The sloping tongue of a robot's front bumper carries a row of raised strips as its ribbed face. This is one strip.

- The tongue is 2 mm aluminium sheet. Each strip has a slot in it, 3.2 mm wide and 64 mm long over its round ends; slots lie 19 mm apart.
- The strip must reach past both ends of the slot, leave no gap beside it wider than 0.3 mm, and stand no more than 3 mm proud.
- The front face shows, so no joint may be seen there. The back can be reached before the bumper is closed.
- It meets grit, rain and the odd shoe, with no working load.
- Six a robot, 1,200 a year.

The joint has to lie behind the sheet, so I stand a laser-cut strip of 3 mm 5052 on edge in the slot and weld it from behind.

Its tab is 60 mm long, so the square corners clear the slot's round ends, and 2 mm deep, so it ends flush with the back of the sheet where the weld goes. Above the tab the rib is 70 mm long. Its shoulders rest on the sheet and cover the slot by 3 mm at each end. It rises 2 mm, and the ends slope down to 0.8 mm through a rounded corner, so nothing catches on them. At this size the pieces can be tumbled, which breaks all the edges together before the bumper is coated.

The part in OpenSCAD (millimetres):

```openscad
// Bumper rib. Stands in a slot of the tongue and is welded from behind.

$fn = 96;

WALL_T = 3;
RIB_L = 70;
RIB_H = 2;
COVER_T = 2;

end = RIB_L / 2;
end_h = 0.8;
slope_l = 4;
round_r = 6;

// Corners of the +x half, followed by their images.
function mirrored(half) = concat(
    half,
    [for (i = [len(half) - 1 : -1 : 0]) [-half[i][0], half[i][1]]]
);

// Points of an arc from angle a1 to a2.
function arc(center, r, a1, a2, steps = 8) = [
    for (i = [0 : steps])
        let (a = a1 + (a2 - a1) * i / steps)
        center + r * [cos(a), sin(a)]
];

slope = atan2(RIB_H - end_h, slope_l);
round_center = [end - slope_l - round_r * tan(slope / 2), RIB_H - round_r];

translate([0, 0, -WALL_T / 2])
    linear_extrude(height = WALL_T)
        polygon(mirrored(concat(
            [[end - 5, -COVER_T], [end - 5, 0], [end, 0], [end, end_h]],
            arc(round_center, round_r, 90 - slope, 90)
        )));
```
